An inspection camera hangs beside the end face of a robot arm and has to return to the same place after it has been taken off. Datum: centre of the end face, z outward from it, y up, away from the camera.

- End face: Ø63, M6 threads on Ø50 at 0°, 90°, 180° and 270°, and a Ø6 pin hole at 45° on the same circle.
- A centring bush fits the face's recess. Its neck is Ø18.04 and is to be pressed into this part.
- Camera: 170 g, 96 wide (x), 46 deep (z), 22 high without its lenses. Its top lies at y = -86, with two M4 threads at x = ±12, z = 26.
- A knock of 100 N on the camera, along z, must not bend the part for good.
- It is wiped down and handled by hirers. 200 a year.

One flat blank with one bend reaches from the face to the camera: a disc on the end face, a tapering web, and a 42 mm shelf over the camera. It is laser cut from 4 mm stainless 304, which needs no coating that wiping could wear off, and tumbled to take the edges down.

The knock sets the thickness. The camera's middle is 72 mm below the lower M6 screw, so 100 N gives 7.2 Nm. The web there is about 51 mm wide beside the hole, or 136 mm³, which makes 53 MPa, well under the steel's yield of about 200.

The Ø18 hole for the bush and the Ø6 pin hole are reamed after bending, since these two bring the camera back to its place. It has to come off together with this part: its M4 screws pass Ø4.5 holes 24 mm apart, so a camera unscrewed from the shelf can go back up to 1.2° askew and must be lined up afresh. All four M6 holes are Ø6.6. The web narrows to 46 mm at the shelf, and the bend has an inside radius of 4 mm.

The model, in FreeCAD:

```python
"""Camera bracket. Lies on the flange at z = 0 and hangs toward -y; its shelf stands out along z."""

import math
import FreeCAD as App
import Part
from FreeCAD import Vector

CLEAR = {4: 4.5, 6: 6.6}

# Tool flange
BOSS = 63
DOWEL = 6
BOLT_PCD = 50
SOCKET = 135

# Bracket
T = 4
DROP = 86
WAIST = 46
SHELF = 42
SCREWS = ((-12, 26), (12, 26))
TURN = SOCKET - 90
NECK = 18  # a pilot in the flange's recess and a pin in its dowel hole locate it


def polar(radius, angle):
    return radius * math.cos(math.radians(angle)), radius * math.sin(math.radians(angle))


def spots(count, pcd, start):
    return [polar(pcd / 2, start + 360 * k / count) for k in range(count)]


def holes(points, d, depth, direction=Vector(0, 0, 1)):
    return [Part.makeCylinder(d / 2, depth, point, direction) for point in points]


BRACKET_PIN = polar(BOLT_PCD / 2, TURN)
radius = BOSS / 2

# Bent plate, drawn from the side and a little larger than the outline; both arcs of the bend share a centre
reach = radius + 1
bend_y, bend_z = 2 * T - DROP, 2 * T
diagonal = math.sqrt(0.5)


def side(y, z):
    return Vector(-reach, y, z)


def bend(r):
    return side(bend_y - r * diagonal, bend_z - r * diagonal)


profile = Part.Wire([
    Part.LineSegment(side(reach, 0), side(bend_y, 0)).toShape(),
    Part.Arc(side(bend_y, 0), bend(2 * T), side(-DROP, bend_z)).toShape(),
    Part.LineSegment(side(-DROP, bend_z), side(-DROP, SHELF)).toShape(),
    Part.LineSegment(side(-DROP, SHELF), side(T - DROP, SHELF)).toShape(),
    Part.LineSegment(side(T - DROP, SHELF), side(T - DROP, bend_z)).toShape(),
    Part.Arc(side(T - DROP, bend_z), bend(T), side(bend_y, T)).toShape(),
    Part.LineSegment(side(bend_y, T), side(reach, T)).toShape(),
    Part.LineSegment(side(reach, T), side(reach, 0)).toShape(),
])
plate = Part.Face(profile).extrude(Vector(2 * reach, 0, 0))

# Outline from above: round at the flange, narrowing to the waist
left, right = Vector(*polar(radius, 187), 0), Vector(*polar(radius, -7), 0)
sides = Part.makePolygon([
    left,
    Vector(-WAIST / 2, 10 - DROP, 0),
    Vector(-WAIST / 2, -DROP, 0),
    Vector(WAIST / 2, -DROP, 0),
    Vector(WAIST / 2, 10 - DROP, 0),
    right,
])
rim = Part.Arc(right, Vector(0, radius, 0), left).toShape()
outline = Part.Wire(sides.Edges + [rim])
bracket = plate.common(Part.Face(outline).extrude(Vector(0, 0, SHELF)))

cutters = holes([Vector(0, 0, 0)], NECK, T)
cutters += holes([Vector(*BRACKET_PIN, 0)], DOWEL, T)
cutters += holes([Vector(x, y, 0) for x, y in spots(4, BOLT_PCD, 0)], CLEAR[6], T)
cutters += holes([Vector(x, -DROP, z) for x, z in SCREWS], CLEAR[4], T, Vector(0, 1, 0))

result = bracket.cut(cutters).removeSplitter()
Part.show(result)
```
